A rocking crank needs a lower radial bearing on its fixed 20 e7 steel stud. The swing is 60 degrees, under transformer oil, with a reversing side load of 600 N.

The housing is a bronze hub bored 26 H7, and its bottom face is the datum. That face runs on a thrust washer, which this bearing must never touch. Upward, the bore is free for 60 mm. The mouth has a 0.5 mm chamfer, and the bearing goes in from there. Another bearing is already fitted at the top; both bores must end up in line, with 0.04 to 0.10 mm of play on the stud. The hub has to fill with oil and drain through this end. Fitters will renew the bearing with a press, so a wrong way round should not be possible. We need 120 a year.

With no thrust to carry, a straight sleeve is enough. It is turned from CuSn12 tube, 25 mm long, and 600 N on its bore is under 2 MPa.

Both ends are alike, each with a 15 degree lead-in outside and a 0.5 mm chamfer inside, so it can go in either way round. Pressed 0.5 mm inside the hub's face, it stays off the washer.

The outside is 26.034 to 26.048 mm, or 0.013 to 0.048 mm tight in the housing. Pressing closes the bore a little and cannot guarantee alignment, so the bore is left small and reamed to 20 H8 together with the upper bearing. A catalogue bush would lack that stock.

The 3 mm wall has room for a helical groove 0.8 mm deep. It is open at both ends, so oil can enter and drain.

CAD program (CadQuery, mm):

```python
"""Plain bush. Both ends are alike. The origin is the middle of the lower end, 0.5 mm above the hub's bottom face."""

from math import ceil
import cadquery as cq

BORE_D = 26  # one H7 housing for both bushes
PIVOT_D = 20  # reamed H8 through both bushes after pressing: 0.040 to 0.094 of play
BUSH_D = BORE_D + 0.04
BUSH_L = 25
GROOVE_W, GROOVE_DEPTH, GROOVE_LEAD = 2, 0.8, 12  # oil groove, which also vents and drains the hub
LEAD_L, LEAD_R = 1.5, 0.4  # 15 degree lead-in
BUSH_CHAMFER = 0.5


def oil_groove(start, length):
    """The turns of a right-hand groove that runs out at both ends of a bush's bore."""
    helix = cq.Wire.makeHelix(GROOVE_LEAD, GROOVE_LEAD, PIVOT_D / 2)
    turn = (
        cq.Workplane("XZ")
        .center(PIVOT_D / 2, -GROOVE_W / 2)
        .rect(2 * GROOVE_DEPTH, GROOVE_W)
        .sweep(helix, isFrenet=True)
    )
    return [turn.translate((0, 0, start + n * GROOVE_LEAD)).val()
            for n in range(-1, ceil((length + GROOVE_W) / GROOVE_LEAD))]


bore, seat = PIVOT_D / 2, BUSH_D / 2
bush = (  # lies inside the hub's foot
    cq.Workplane("XZ")
    .polyline([
        (bore + BUSH_CHAMFER, 0), (seat - LEAD_R, 0), (seat, LEAD_L), (seat, BUSH_L - LEAD_L),
        (seat - LEAD_R, BUSH_L), (bore + BUSH_CHAMFER, BUSH_L),
        (bore, BUSH_L - BUSH_CHAMFER), (bore, BUSH_CHAMFER),
    ])
    .close()
    .revolve(360, (0, 0, 0), (0, 1, 0))
)

result = cq.Workplane(obj=bush.val().cut(*oil_groove(0, BUSH_L)).clean())
```
